At the back of a robot joint's motor, one small part has three duties: carry the motor's magnet ring, support the rear of the cable tube, and clamp the brake's hub on the shaft. z = 0 is the brake's rear face, + toward the motor.

- Shaft: Ø18.97, thread M19 × 0.75 from z = 1.5 to 5.5.
- Brake hub: Ø24, ends at z = 8, to be pressed toward +z. The brake's body round it stands still and has a Ø26 bore.
- Magnet ring: 30 × 45 × 2.5, bonded, rear face at z = -5.5. Its reader starts at z = -6.
- Tube bearing: 15 × 21 × 4, from z = -3 to 1, pressed in. The tube turns slowly, this part at up to 2,000 rpm.

It is screwed on from the rear with magnet ring and bearing already in place. Thrust up to 99 N passes through it. We build 40 a year.

Everything shares the shaft's axis, so this is a lathe part: 6061, turned and threaded in two chuckings.

- **Sleeve.** Ø24, it runs through the brake's Ø26 bore with 1 mm all round and presses on the brake hub at z = 8. The M19 thread has 3 mm of hold on the shaft, and a plain Ø19 bore ahead of it centres the part.
- **Bearing seat.** It is bored 20.99, so that the bearing's outer ring, which turns faster than the tube, is held by a light press. It opens to the rear.
- **Disc.** Only 2 thick, between z = -1 and -3; it clears the brake by 1 mm.
- **Rim.** Ø47 outside, it centres the magnet ring on a 45.04 seat with room for the bond. It ends at z = -4.5, so the ring's face stands 1 mm proud, toward its reader.
- **Spanner.** Two Ø2.5 holes on Ø27 lie between bearing and magnet ring, so a face spanner reaches them with both fitted.

The model, in build123d:

```python
"""Large encoder hub."""

import math
from dataclasses import dataclass
from functools import cache
from build123d import *

BOND = 0.04  # play of a bonded seat
JOURNAL_FIT = 0.01  # interference of a ball bearing's turning ring
BEARING_W, BEARING_RISE = 8, 16  # crossed roller bearing: width, outside less bore
BALL_W = 4  # width of the 67 series
WEB = 6
PLATE_T = 4
PLATE_SPIGOT = 1.5
TUBE_OUT = 3.5
SEAL_RISE = 6
OUTPUT_PILOT = 2
MOTOR_RING = (30, 45)
ENCODER_ROOM = 7  # brake to board
BOARD_T = 1.6


@dataclass(eq=False)
class Drive:
    """One size of drive. z = 0 is the face that it is mounted by, and the output looks to +z."""

    name: str
    gear: int  # size of the strain wave set
    ratio: int
    spline: tuple  # circular spline: outside, height, screw circle, screw length, screws
    cup: tuple  # flexspline: outside, height, boss, boss height, bore, room round it
    flex: tuple  # its screws: circle, size, length
    screws: int  # that mount it
    bore: int  # of the crossed roller bearing
    seat_z: float  # where that bearing starts
    clamp_t: float
    mount_l: int
    stop_d: int
    hub: tuple  # output face: screw circle, recess, screws, width of its lightening groove
    stator: tuple  # outside, stack, end turns, bore
    shaft: tuple  # journal, its bearing's outside, that bearing's name
    tube: tuple  # outside, bore, its bearing's outside, that bearing's name
    brake: tuple  # outside, length, N m
    case_pilot: int
    torque: tuple  # motor, joint rated, joint peak (N m), degrees a second
    grams: dict

    def __post_init__(s):
        s.spline_d, s.spline_h, s.spline_pcd, s.spline_screw, s.spline_screws = s.spline
        s.cup_d, s.cup_h, s.boss_d, s.boss_h, s.boss_bore, s.cup_room = s.cup
        s.flex_pcd, s.flex_m, s.flex_screw = s.flex
        s.hub_pcd, s.hub_recess, s.hub_screws, s.hub_groove = s.hub
        s.stator_d, s.stack, s.end_turn, s.stator_bore = s.stator
        s.journal, s.journal_seat, s.ball = s.shaft
        s.tube_d, s.tube_bore, s.tube_seat, s.tube_ball = s.tube
        s.brake_d, s.brake_l, s.brake_nm = s.brake
        # output side
        s.race_d, s.track_d, s.nut_thread = s.bore + BEARING_RISE, s.bore + 5, s.bore - 2
        s.seal_d, s.mount_pcd, s.case_d = s.track_d + SEAL_RISE, s.race_d + 6, s.race_d + 12
        s.race_top = s.seat_z + BEARING_W
        s.case_top, s.clamp_top = s.race_top - 1.5, s.race_top + s.clamp_t
        s.stop_z, s.lug_top = s.clamp_top + 0.5 + s.stop_d / 2, s.clamp_top + s.stop_d
        s.lug_w, s.ledge, s.hub_groove_d = s.stop_d + 1, s.mount_l - s.clamp_top, (s.boss_d + s.hub_recess) / 2
        s.hub_face = s.clamp_top + s.stop_d + 3
        s.hub_floor = s.cup_h + s.flex_screw - s.boss_h
        s.output_z, s.tube_top = s.hub_face - OUTPUT_PILOT, s.hub_floor + TUBE_OUT
        s.start, s.hub_start = 90 - 180 / s.screws, 90 - 180 / s.hub_screws  # no screw lies on the y axis
        # motor side
        s.core_z = -WEB - 1 - s.end_turn
        s.winding_end = s.core_z - s.stack - s.end_turn
        s.can_end = s.winding_end - 1 - PLATE_SPIGOT
        s.plate_pcd, s.plate_d, s.plate_z = s.stator_d + 6, s.stator_d + 12, s.can_end - PLATE_T
        s.plate_front, s.lock_thread = s.can_end + PLATE_SPIGOT, s.journal_seat + 2
        s.end_d, s.rotor_seat, s.shaft_bore = s.journal - 1, s.journal + 3, s.tube_d + 1
        s.wave_top, s.clip_bore, s.tube_seal_z = s.spline_h - 1.7, s.end_d - 0.8, s.core_z - 4
        s.brake_pcd, s.brake_end = s.brake_d - 7, s.plate_z - s.brake_l
        s.board_z = s.brake_end - ENCODER_ROOM
        s.board_top = s.board_z - BOARD_T
        s.lead_r = s.stator_d / 2 - 3.5
        s.tail = round(15 - s.board_top)  # mounting face to the bottom of a roll housing


LARGE = Drive("Large", 25, 160, spline=(85, 7, 75, 12, 12), cup=(63.5, 17, 40, 3, 20, 72), flex=(30, 5, 10), screws=8,
              bore=80, seat_z=14, clamp_t=5, mount_l=35, stop_d=5, hub=(73, 64, 8, 10), stator=(70, 18, 4, 43),
              shaft=(20, 27, "6704"), tube=(15, 12.5, 21, "6702"), brake=(48, 18, 0.8), case_pilot=88, torque=(1.1, 75, 123, 60),
              grams=dict(spline=125, flex=35, wave=80, stator=255, rotor=85, brake=150, disc=20, race=110))


def chamfered(*corners):
    """A half section from corners (diameter, z), or (diameter, z, chamfer), as points (radius, z)."""
    points = [Vector(c[0] / 2, c[1]) for c in corners]
    out = []
    for k, (corner, here) in enumerate(zip(corners, points)):
        sides = (points[k - 1], points[(k + 1) % len(points)])
        out += [here + (side - here).normalized() * corner[2] for side in sides] if len(corner) > 2 else [here]
    return [(round(p.X, 4), round(p.Y, 4)) for p in out]


def half_section(points):
    with BuildSketch(Plane.XZ) as section:
        with BuildLine():
            Polyline(*points, close=True)
        make_face()
    return section.sketch


def polar(r, angle):
    return r * math.cos(math.radians(angle)), r * math.sin(math.radians(angle))


def circle_of(pcd, count, start=0):
    return [polar(pcd / 2, start + k * 360 / count) for k in range(count)]


def on_face(z, points, up=True):
    """Places for holes in the face at z, which looks up or down."""
    return Locations(*[Pos(x, y, z) * Rot(0 if up else 180, 0, 0) for x, y in points])


HUB_SLEEVE = 8
HUB_FRONT = -1
HUB_BACK = -3
HUB_RIM = -4.5
HUB_PINS, HUB_PIN_D = circle_of(27, 2), 2.5  # for a face spanner


def encoder_hub_section(s):
    sleeve, ring, seat = s.end_d + 5, MOTOR_RING[1] + BOND, s.tube_seat - JOURNAL_FIT
    return chamfered((s.end_d, HUB_SLEEVE, 0.3), (sleeve, HUB_SLEEVE, 0.3), (sleeve, HUB_FRONT), (MOTOR_RING[1] + 2, HUB_FRONT), (MOTOR_RING[1] + 2, HUB_RIM),
                     (ring, HUB_RIM, 0.3), (ring, HUB_BACK), (seat, HUB_BACK, 0.3), (seat, HUB_BACK + BALL_W), (s.end_d, HUB_BACK + BALL_W))


@cache
def make_encoder_hub(s):
    with BuildPart() as hub:
        revolve(half_section(encoder_hub_section(s)), Axis.Z)
        with on_face(HUB_FRONT, HUB_PINS):
            Hole(HUB_PIN_D / 2, HUB_FRONT - HUB_BACK)
    return hub.part


result = make_encoder_hub(LARGE)
```
